- Core of a nylon track wheel. Wheels run in pairs on one axle; distances are from the pair's middle.
- Bearing inner ring: ends at 22.5 mm, 28.6 mm outside diameter. The sleeve must press on it without touching the outer ring.
- Rubber seal for a 30 mm running surface: from 23 to 30 mm.
- Wheel: 30 mm bore from 33 to 63 mm, then an open recess 60 mm wide.
- Axle: just under 20 mm to a shoulder at 60 mm, then M12. A nut draws wheel and sleeve up against the bearing.
- Load: up to 4.1 kN radially on a stone, with side forces both ways.
- Number: 1,600 a year, in wet grit.

One turned piece does three jobs: seal track, wheel seat and clamping tube. At 1,600 a year free-cutting steel keeps the turning short, and the grade 10S20 can be case-hardened too.

It runs from 22.5 to 66 mm. A 1.5 mm chamfer leads the nose into the seal and reduces its face to 27 mm, so it presses on the inner ring only. In wet grit the seal's lip would soon wear a groove into plain free-cutting steel, so the sleeve is case-hardened to about 55 HRC. The furnace warps the turned and knurled piece by a few hundredths of a millimetre. The 20 mm bore is therefore honed afterwards, and the land under the seal is ground true to it, to 30 mm, with 0.3 mm of case left. From 33 mm the seat has a diamond knurl that measures 30.8 mm over its crests. Damp nylon grows by about 0.7%, which is 0.2 mm on this bore, so 0.6 mm of bite is left in the damp wheel. A seat of only 30.1 mm would come loose there, and the wheel could walk inward, where no flange stops it. A 0.3 mm bevel ahead of the knurl lets the crests press into the nylon instead of shaving it. On this seat the worst load averages 4,100 / (30 × 30) = 4.6 MPa.

A flange 38 mm across and 3 thick stops the wheel from walking outward. The 20 mm bore ends at 61 mm, 1 mm past the axle's shoulder. The nut's pull therefore goes through the 5 mm end wall and the sleeve into the bearing, and not into the shoulder.

The part in build123d (millimetres):

```python
"""Wheel sleeve."""

from build123d import *

CLEAR = {3: 3.4, 4: 4.5, 5: 5.5, 6: 6.6, 8: 9, 10: 11, 12: 13, 16: 17}  # clearance holes
LEAD_IN = 0.5
WHEEL_W = 40
WHEEL_IN = 33
WHEEL_RECESS = 10
BEARING_BORE = 20
BEARING_W = 14
SEAL_BORE = 30  # the land under the seal is case-hardened, then ground
SPACER_L = 17
BEARING_END = SPACER_L / 2 + BEARING_W
SLEEVE_D, SLEEVE_FLANGE_D, SLEEVE_FLANGE_T, SLEEVE_FLOOR, SLEEVE_NOSE = 30.8, 38, 3, 5, 1.5  # the wheel's seat is measured over the crests of its diamond knurl
KNURL_LEAD = 0.3
SLEEVE_END = WHEEL_IN + WHEEL_W - WHEEL_RECESS + SLEEVE_FLANGE_T
ON_BASE = (Align.CENTER, Align.CENTER, Align.MIN)
BELOW = (Align.CENTER, Align.CENTER, Align.MAX)

with BuildPart() as sleeve:
    with Locations((0, 0, BEARING_END)):
        Cylinder(SEAL_BORE / 2, SLEEVE_END - BEARING_END, align=ON_BASE)
    chamfer(sleeve.faces().sort_by(Axis.Z)[0].edges(), SLEEVE_NOSE)  # leads into the seal and clears the outer ring
    with Locations((0, 0, SLEEVE_END)):
        Cylinder(SLEEVE_D / 2, SLEEVE_END - WHEEL_IN, align=BELOW)
        Cylinder(SLEEVE_FLANGE_D / 2, SLEEVE_FLANGE_T, align=BELOW)
    chamfer(sleeve.edges().filter_by(GeomType.CIRCLE).group_by(Edge.radius)[-2].sort_by(Axis.Z)[0], KNURL_LEAD)  # leads the crests into the nylon
    chamfer(sleeve.faces().sort_by(Axis.Z)[-1].edges(), LEAD_IN)
    Cylinder(BEARING_BORE / 2, SLEEVE_END - SLEEVE_FLOOR, align=ON_BASE, mode=Mode.SUBTRACT)
    chamfer(sleeve.faces().sort_by(Axis.Z)[0].inner_wires()[0].edges(), LEAD_IN)
    Hole(CLEAR[12] / 2)

result = sleeve.part
```
